One rotor drive of a small drone needs a frame for its motor and shaft bearings. Datum: the rotor axis, at the top of the pod's support bosses; x points outboard, z up.

- Bearings, 5 mm outside and 2.5 wide, lie at z = -3.5 to -1.0 and 14.4 to 16.9.
- The motor can, 8.5 mm across, spans z = -3.8 to 16.2 at x = -10.83. It goes in from above, shaft down, with a 4.2 mm pinion fitted.
- The top of the gear wheel's rim is at z = -5.0.
- Bosses with screw holes stand at (-9.3, ±7.3), and a ledge at x = 10.2 to 11.6. Over these bosses, others in the pod's top come down to z = 1.2 and take the screws. The pod's roof is at z = 6.2, with a screw hole at x = 8.3. It is open to 3.95 mm in radius round the rotor, to 5.4 round the motor outboard of x = -10.9, and 1.9 wide between them.
- The pod's inside is 11.6 mm in radius round the rotor and 6.1 round the motor. Above the roof, a hood covers the motor inboard of x = -11.1.
- Lift is 0.6 N, and rotor torque 8.5 mN m at most.
- 200,000 a year.

The gears need steady centres, so one moulding holds both motor and bearings. Its motor seat and upper bearing seat are cored from the same mould half. The lower bearing seat, next to the gears, comes from the other half, and any mismatch of the halves shifts the gear wheel by 1.2 times as much. Taper locks in the mould must keep that mismatch within 0.05 mm. Nylon takes the press fits without cracking.

The bearings press into 4.9 mm seats at the ends of a 7.7 mm tower, which tapers upward and leaves 1.2 to 1.4 mm of wall. Between them the bore narrows to 4.1 mm, so each seat has a shoulder. The lower one takes the lift.

The motor presses into an 8.4 mm bore over 4.6 mm of its length. It stops on a 0.6 mm lip, whose 5.4 mm hole lets the pinion through. Above the spokes, only the outboard half of the socket continues, beside the hood, with two slim ribs that steady the can. A 1.2 mm web ties socket to tower.

Three spokes, 1.2 mm thick, rest on the bosses and the ledge. A post reaches the roof for its screw, which ties the carrier to the pod's top as well.

The part in build123d (millimetres):

```python
"""Motor carrier. x and y are the brief's; z = 35.8 here is the brief's z = 0."""

import math
from functools import cache
from build123d import *

SPLIT = 37  # top of the spokes
WALL = 1
DRAFT = 1
SIDES = (1, -1)
MODULE = 0.3
WHEEL_TEETH = 60
PINION_TEETH = 12
CENTRES = MODULE * (WHEEL_TEETH + PINION_TEETH) / 2 + 0.03
MOTOR_D = 8.5
MOTOR_LENGTH = 20
MOTOR_Z = 32
MOTOR_TOP = MOTOR_Z + MOTOR_LENGTH
MOTOR_GRIP = 4.6
BEARING_D = 5
BEARING_WIDTH = 2.5
PRESS = 0.1
POD_R = 12.7
POD_TAIL_R = 7.2
POD_TOP = 43
TOP_SCREW_AT = 8.3
POD_SCREW_CIRCLE = 11.8
COVER_SCREWS, POD_SCREWS = ([(POD_SCREW_CIRCLE * math.cos(math.radians(a)), s * POD_SCREW_CIRCLE * math.sin(math.radians(a))) for s in SIDES] for a in (45, 142))
TOWER_D, TOWER_BOTTOM, TOWER_TOP, TOWER_BORE = 7.7, 32.3, 52.7, 4.1
SOCKET_D, SOCKET_TOP, SOCKET_LIP, SOCKET_SLIT = 10.6, 51, 0.6, 0.9
CARRIER_DRAFT = 0.7
PLATE, SPOKE_WIDTH, WEB = 1.2, 3.6, 1.2
PLATE_Z = SPLIT - PLATE
SMALL_PILOT = 1.1
SMALL_CLEAR = 1.6
SMALL_BOSS = 3


def tan(degrees):
    return math.tan(math.radians(degrees))


def post(at, root, tip, d, draft=DRAFT):
    """A round boss or core pin from its root to its tip, d across at the tip."""
    way = math.copysign(1, tip - root)
    plane = Plane((*at, root), z_dir=(0, 0, way))
    if not draft:
        return Solid.make_cylinder(d / 2, abs(tip - root), plane)
    return Solid.make_cone(d / 2 + abs(tip - root) * tan(draft), d / 2, abs(tip - root), plane)


def drafted(outline, root, tip, draft=DRAFT):
    """An outline raised from its root to its tip, narrowing on the way."""
    solid = Solid.extrude_taper(outline.face(), (0, 0, abs(tip - root) + 0.05), draft).split(Plane.XY.offset(abs(tip - root)), Keep.BOTTOM)
    return Pos(0, 0, root) * (solid if tip > root else solid.mirror(Plane.XY))


def disc(d):
    return Face(Wire.make_circle(d / 2))


def rib(at, size, root, tip, draft=DRAFT):
    """A rib of that size at its tip."""
    grow = 2 * abs(tip - root) * tan(draft)
    return Pos(*at) * drafted(Face.make_rect(size[0] + grow, size[1] + grow), root, tip, draft)


def drop(head, tail):
    """The pod's plan: a circle round the rotor shaft, drawn out to one round the motor."""
    sine = (head - tail) / CENTRES
    out = Vector(-sine, math.sqrt(1 - sine ** 2))
    a, b = out * head, out * tail - Vector(CENTRES, 0)
    with BuildSketch() as plan:
        with BuildLine():
            ThreePointArc((a.X, -a.Y), (head, 0), a)
            Line(a, b)
            ThreePointArc(b, (-CENTRES - tail, 0), (b.X, -b.Y))
            Line((b.X, -b.Y), (a.X, -a.Y))
        make_face()
    return plan.sketch


def motor_ribs(angle, radius):
    """Where two ribs stand round the motor, either side of the x axis."""
    return [(radius * math.cos(math.radians(angle)) - CENTRES, s * radius * math.sin(math.radians(angle))) for s in SIDES]


@cache
def make_carrier():
    motor, middle = (-CENTRES, 0), (TOWER_BOTTOM + TOWER_TOP) / 2
    with BuildPart() as part:
        # The outboard half of the socket rises beside the hood
        add(drafted(Pos(*motor) * disc(SOCKET_D), PLATE_Z, SOCKET_TOP, CARRIER_DRAFT))
        add(rib((SOCKET_SLIT - CENTRES - 5, 0), (9.4, 14), SOCKET_TOP + 1, SPLIT), mode=Mode.SUBTRACT)
        add(drafted(Pos(*motor) * disc(SOCKET_D), PLATE_Z, MOTOR_Z - SOCKET_LIP, CARRIER_DRAFT))
        add([drafted(disc(TOWER_D), PLATE_Z, TOWER_TOP, CARRIER_DRAFT), drafted(disc(TOWER_D), PLATE_Z, TOWER_BOTTOM, CARRIER_DRAFT),
             rib((-CENTRES / 2 + 0.6, 0), (4, WEB), PLATE_Z, SOCKET_TOP, CARRIER_DRAFT)])
        # Three spokes, the post for the top screw and its rib
        with BuildSketch(mode=Mode.PRIVATE) as spokes:
            for at in (*POD_SCREWS, (POD_R, 0)):
                Rectangle(POD_R + 1, SPOKE_WIDTH, rotation=math.degrees(math.atan2(at[1], at[0])), align=(Align.MIN, Align.CENTER))
            Polygon((0, 0), *POD_SCREWS, align=None)
            add(drop(POD_R - WALL - 0.25, POD_TAIL_R - WALL - 0.25), mode=Mode.INTERSECT)
            with Locations(*POD_SCREWS):
                Circle(SMALL_CLEAR / 2, mode=Mode.SUBTRACT)
        add(drafted(spokes.sketch, PLATE_Z, SPLIT))
        add([post((TOP_SCREW_AT, 0), PLATE_Z, POD_TOP - WALL, SMALL_BOSS), rib((TOP_SCREW_AT - 2.9, 0), (4, 0.9), PLATE_Z, POD_TOP - 2.5)])
        add(post((TOP_SCREW_AT, 0), POD_TOP, SPLIT + 0.2, SMALL_PILOT - 0.05, 0.55), mode=Mode.SUBTRACT)
        # Motor seat: a grip on the 8.5 can, on a lip that lets the pinion through, and two ribs that back it nearly to its top
        grip = MOTOR_Z + MOTOR_GRIP
        add([post(motor, MOTOR_Z, grip, MOTOR_D - PRESS, 0), post(motor, SOCKET_TOP + 1, grip, MOTOR_D + 0.02, CARRIER_DRAFT),
             post(motor, MOTOR_Z - 2, MOTOR_Z + 1, 5.4, 0)], mode=Mode.SUBTRACT)
        for at in motor_ribs(40, MOTOR_D / 2 + 0.28):
            add([post(at, grip, MOTOR_TOP - 3, 0.6, 0), post(at, MOTOR_TOP - 3, SOCKET_TOP - 0.4, 0.1, math.degrees(math.atan2(0.25, SOCKET_TOP + 2.6 - MOTOR_TOP)))])
        # Seats for the MR52 bearings with lead-ins, and the bore between them
        for end, way in ((TOWER_TOP, -1), (TOWER_BOTTOM, 1)):
            add([post((0, 0), end, end + way * BEARING_WIDTH, BEARING_D - PRESS, 0), post((0, 0), end, end + way * 0.3, BEARING_D - PRESS, 35),
                 post((0, 0), end, middle, TOWER_BORE, CARRIER_DRAFT)], mode=Mode.SUBTRACT)
    return part.part


result = make_carrier()
```
